A small underwater drone stands on two round pods, and each pod needs a lower half to hold its foam and sensor head and to meet the ground. The upper half is 50 mm across and joins it on the pod's axis plane. Measured back from the middle of the pod's front face, two 3.5 mm screws come up from below at 43 and 135 mm, through both halves into the body. The sensor head has a 24 mm neck, 2.1 mm long, with a 30 mm collar behind it that the halves must trap. The foam inside is 45.6 mm across and ends in a ball 182 mm back. Each pod bears half of the 5 kg vehicle, 25 N, on concrete and gravel, and floods in use. Two go into each of 1,000 drones a year.

Knocks on concrete and 2,000 pieces a year suit a PC-ABS moulding, though scraping wears it faster than it would nylon. It is a half tube of 25 mm radius with a 2 mm wall, closed by a quarter ball at the tail, so nothing catches when the drone is dragged backward. It parts at the axis plane, its widest line, and draws straight out of the mould.

The front wall has a half opening of 12.1 mm radius. It drops into the neck of the sensor head and holds the collar behind it, so the head needs no screws of its own. Neck and opening are round, so glue between them keeps the head from turning.

At each screw a hollow boss rises from the belly to the axis plane. The screw head sits deep inside it, on a 2 mm floor just below that plane, out of reach of the ground. The recess is 7.2 mm across at its floor and the boss 10.6 mm at its top; both widen downward for draft. The clamping force goes straight into the upper half and doesn't squeeze the thin shell.

The pod floods through its seams, and without a drain a few millilitres of water would stay in this half below the head's neck. A 3 mm hole straight up through the lowest line of the belly lets them run out. It lies 5 mm behind the front face, where the foam leaves room.

The model, in CadQuery:

```python
"""Pod bottom. The origin lies on the pod's axis, 95 mm behind its front face; y points forward and z up."""

import math
import cadquery as cq

POD_R = 25
POD_WALL = 2
POD_BACK, POD_FRONT, POD_SCREWS = -64, 95, (-40, 52)
DRAIN_D, DRAIN_BACK = 3, 5  # the drain's width, and its place behind the front face


def sin(degrees):
    return math.sin(math.radians(degrees))


def cos(degrees):
    return math.cos(math.radians(degrees))


def tan(degrees):
    return math.tan(math.radians(degrees))


def peg(y, z0, z1, d, draft):
    """An upright boss or core pin, d across at z0, that widens toward z1."""
    return (
        cq.Workplane("XZ", origin=(0, y, 0))
        .polyline([(0, z0), (d / 2, z0), (d / 2 + abs(z1 - z0) * tan(draft), z1), (0, z1)])
        .close()
        .revolve(360, (0, 0, 0), (0, 1, 0))
    )


def pod_half(wall=0.0):
    r, front = POD_R - wall, POD_FRONT - wall
    return (
        cq.Workplane("XY")
        .moveTo(0, front + 0.4)
        .lineTo(r - 1.2, front - 0.4)
        .threePointArc((r - 0.3, front - 2.3), (r, front - 5))
        .lineTo(r, POD_BACK)
        .threePointArc((r * cos(45), POD_BACK - r * sin(45)), (0, POD_BACK - r))
        .close()
        .revolve(180, (0, 0, 0), (0, 1, 0))
    )


outside = pod_half()
room = pod_half(POD_WALL)
for y in POD_SCREWS:
    outside = outside.cut(peg(y, -POD_WALL, -30, 7.2, 0.8))
    room = room.cut(peg(y, 0, -30, 10.6, 0.8))

half = outside.cut(room)
half = half.cut(cq.Workplane("XZ", origin=(0, POD_FRONT - 3, 0)).circle(24.2 / 2).extrude(-4))
for y in POD_SCREWS:
    half = half.cut(peg(y, -3, 1, 3.8, 0.5))
half = half.cut(peg(POD_FRONT - DRAIN_BACK, -POD_R - 1, -POD_R + 5, DRAIN_D, 0.5))  # the drain, in the lowest line of the belly

result = half
```
